- The turning half of a small caster: it holds a roller and swivels under a fixed plate.
- Heights run down from the plate's top face, distances from the swivel axis.
- The plate's underside is at 2.5 mm. Sixteen 3 mm balls run between plate and fork on a 16.5 mm circle, centres at 2.7 mm.
- A rivet on the axis, shoulder 6 mm in diameter, keeps the fork on. Its head begins at 4.5 mm, and 0.3 mm of play is wanted.
- Roller: 25 × 13 mm, hub 15.4 mm long, axis 19.3 mm down and 16 mm behind the swivel.
- Its pin is 4 mm in diameter, stepped to 3.4 mm at one end, and is riveted in place.
- Screw heads hang to 3.4 mm, no nearer than 16.4 mm to the axis.
- Roller load 8 N; 20,000 a year, indoors.

One drawn cup can give ball track, crown and both legs, so I press the fork from 1 mm DC01 steel in two draws and plate it with zinc.

The crown lies at 3.2 mm, which leaves 0.7 mm under the plate. Its underside is at 4.2 mm, 0.3 mm above the rivet's head. A ring groove pressed down into it carries the balls on a round floor of 1.6 mm radius, between 40° flanks. The round part is 26 mm across and turns inside the screw heads.

The legs are 18 mm apart outside and 16 inside, so the 15.4 mm hub has 0.3 mm on each side. They narrow to an eye of 4.6 mm radius round the pin. A skirt down to 8 mm ties them together in front.

One leg is pierced 4.1 mm and the other 3.5 mm. The pin's step then stops on the inside of the second leg, and riveting can't squeeze the legs onto the roller. The swivel hole is 6.2 mm.

The part in CadQuery (millimetres):

```python
"""Caster fork."""

from math import cos, radians, sin, tan
import cadquery as cq

TYRE_D = 65
RUNNING = 0.2  # play of moulded and pierced bores
BOX_H = 23
SPACER_L = 12
CASTER_SHEET = 1
RACE_D = 16.5
RACE_SLOPE = 40
RACE_PLAY = 0.1  # groove radius over the ball's; the grooves are greased and left as pressed
BALL_D = 3
BALL_LEVEL = -2.7
PRESS_R = 1.5  # middle of the sheet
FORK_D, FORK_W, FORK_TOP = 26, 18, -3.2
FORK_EDGE_R, FORK_BLEND, FORK_SKIRT = 2, 3, -8
LEG_EYE_R, LEG_BACK, LEG_FRONT = 4.6, 64, 45  # the leg's edges rise at these angles
TRAIL = 16
ROLLER_LIFT = 0.2  # the roller's gap to the floor, unloaded
ROLLER_D = 25
KING_SHOULDER_D = 6
AXLE_D, AXLE_TAIL_D = 4, 3.4
RIVET_PLAY = 0.1  # in the pierced holes
AXLE_Z = TYRE_D / 2
LOWER_Z = AXLE_Z + BOX_H / 2
CASTER_Z = LOWER_Z - SPACER_L
ROLLER_LEVEL = ROLLER_D / 2 + ROLLER_LIFT - CASTER_Z


def polar(r, angle):
    return r * cos(radians(angle)), r * sin(radians(angle))


def race(land, offset):
    """The arcs of a ball groove pressed down from the level land, at an offset above the sheet's middle line."""
    r = BALL_D / 2 + RACE_PLAY + CASTER_SHEET / 2
    apex = BALL_LEVEL - (r / cos(radians(RACE_SLOPE)) - RACE_PLAY)
    run = abs(apex - land) / tan(radians(RACE_SLOPE))
    reach = run + PRESS_R * tan(radians(RACE_SLOPE / 2))
    arcs = []
    for x, z, radius, start, end in (
        (RACE_D / 2 - reach, land - PRESS_R, PRESS_R + offset, 90, 90 - RACE_SLOPE),
        (RACE_D / 2, BALL_LEVEL + RACE_PLAY, r - offset, 270 - RACE_SLOPE, 270 + RACE_SLOPE),
        (RACE_D / 2 + reach, land - PRESS_R, PRESS_R + offset, 90 + RACE_SLOPE, 90),
    ):
        turns = [polar(radius, a) for a in (start, (start + end) / 2, end)]
        arcs.append([(x + dx, z + dz) for dx, dz in turns])
    return arcs


def pressed_sheet(land, crown):
    """The round sheet with its ball groove, revolved from its section."""
    half = CASTER_SHEET / 2
    section = cq.Workplane("XZ").moveTo(0, land + half)
    for start, middle, end in race(land, half):
        section = section.lineTo(*start).threePointArc(middle, end)
    section = section.lineTo(crown, land + half).lineTo(crown, land - half)
    for start, middle, end in reversed(race(land, -half)):
        section = section.lineTo(*end).threePointArc(middle, start)
    return section.lineTo(0, land - half).close().revolve(360, (0, 0, 0), (0, 1, 0))


def fork_block(inset):
    """The fork's plan, drawn down from its top with a rounded upper edge."""
    length = 2 * TRAIL - inset
    plane = cq.Workplane("XY", origin=(0, 0, FORK_TOP - inset))
    tail = plane.center(0, -length / 2).rect(FORK_W - 2 * inset, length).extrude(-ROLLER_D)
    return (
        plane.circle(FORK_D / 2 - inset)
        .extrude(-ROLLER_D)
        .union(tail)
        .edges("|Z")
        .filter(lambda e: -FORK_D / 2 < e.Center().y < -1)
        .fillet(FORK_BLEND + inset)
        .edges("|Z")
        .edges("<Y")
        .fillet(FORK_W / 3 - inset)
        .faces(">Z")
        .edges()
        .fillet(FORK_EDGE_R - inset)
    )


def fork_form():
    """The fork's drawn cup with its ball groove, before it is trimmed and pierced."""
    land, crown = FORK_TOP - CASTER_SHEET / 2, FORK_D / 2 - FORK_EDGE_R - RACE_PLAY * 2
    return (
        fork_block(0)
        .cut(fork_block(CASTER_SHEET))
        .cut(cq.Workplane("XY").cylinder(ROLLER_D, crown))
        .union(pressed_sheet(land, crown))
    )


eye = cq.Vector(-TRAIL, ROLLER_LEVEL)
back = eye + cq.Vector(*polar(LEG_EYE_R, LEG_BACK + 90))
low = eye + cq.Vector(*polar(LEG_EYE_R, 225))
front = eye + cq.Vector(*polar(LEG_EYE_R, LEG_FRONT - 90))
skirt_end = front.x + (FORK_SKIRT - front.y) / tan(radians(LEG_FRONT))
side = (
    cq.Workplane("YZ")
    .moveTo(back.x, back.y)
    .lineTo(back.x - back.y / tan(radians(LEG_BACK)), 0)
    .lineTo(FORK_D, 0)
    .lineTo(FORK_D, FORK_SKIRT)
    .lineTo(skirt_end, FORK_SKIRT)
    .lineTo(front.x, front.y)
    .threePointArc((low.x, low.y), (back.x, back.y))
    .close()
    .extrude(FORK_D, both=True)
    .edges("|X")
    .edges(cq.selectors.NearestToPointSelector((0, skirt_end, FORK_SKIRT)))
    .fillet(2 * FORK_BLEND)
)

fork = (
    fork_form()
    .intersect(side)
    .cut(cq.Workplane("XY").circle((KING_SHOULDER_D + RUNNING) / 2).extrude(FORK_D, both=True))
)
for way, d in ((-1, AXLE_D), (1, AXLE_TAIL_D)):
    fork = fork.cut(
        cq.Workplane("YZ", origin=(0, -TRAIL, ROLLER_LEVEL))
        .circle((d + RIVET_PLAY) / 2)
        .extrude(way * FORK_D)
    )

result = fork
```
